On location, a crew pulls an 8 mm pin out of a roller to lay in a safety line. Nothing small may fall to the ground when they do. This part guides the pin in its bracket and keeps the roller centred.

- The bracket is 3 mm sheet with a 10 mm hole. One part goes into each of the two brackets, from the roller's side, and stays there.
- The roller's bearing faces the sheet at 8 mm. Only its inner ring, 12.4 mm across, may be touched.
- The roller must lift out freely between the two parts, with 0.3 to 0.5 mm of total end play.
- The pin must slide through by hand.
- Load from the pin: 290 N in a shock.
- Wet outdoor use. The need is 40 a year.

A loose spacer would drop out with the pin, so I make the spacer and the pin's guide one bush and press it into the sheet.

The seat is 10.03 mm, an interference of 0.03 mm in the 10 mm hole, and as long as the sheet is thick. A 12 mm shoulder stops it on the inner face. The shoulder part is 7.8 mm long, which leaves 0.2 mm at each side of the roller, or 0.4 mm in all.

The bore is 8.1 mm. Pressing may close it by a few hundredths, and the 8 mm pin still slides. A 0.3 mm chamfer brings the contact face down to 11.4 mm, inside the bearing's inner ring, and another leads the seat into its hole.

It's turned complete from 6061 aluminium bar. Over its 10.8 mm length, 290 N on an 8 mm pin is 3.4 MPa.

The model, in CadQuery:

```python
"""Roller bush. Its shoulder lies on z = 0, the cheek's inner face. It stays there when the roller's pin is drawn."""

import cadquery as cq

GAP = 58
PLATE_T = 6
PULLEY_W = 22
SLEEVE_BORE = 8.1
CHEEK_T = 3
CHEEK_SET = 13
BUSH_D, BUSH_SEAT, BUSH_GRIP, BUSH_PLAY = 12, 10, 0.03, 0.2  # pressed into the cheeks


def turned(profile):
    """Revolves (diameter, z) corners about z."""
    return (
        cq.Workplane("XZ")
        .polyline([(d / 2, z) for d, z in profile])
        .close()
        .revolve(360, (0, 0, 0), (0, 1, 0))
    )


NECK_Y = GAP / 2 + PLATE_T - CHEEK_SET  # outer faces of the cheeks at the roller
BUSH_L = NECK_Y - CHEEK_T - PULLEY_W / 2 - BUSH_PLAY

seat, c = BUSH_SEAT + BUSH_GRIP, 0.3
bush = turned([
    (SLEEVE_BORE, -BUSH_L),
    (BUSH_D - 2 * c, -BUSH_L),
    (BUSH_D, c - BUSH_L),
    (BUSH_D, 0),
    (seat, 0),
    (seat, CHEEK_T - c),
    (seat - 2 * c, CHEEK_T),
    (SLEEVE_BORE, CHEEK_T),
])

result = bush
```
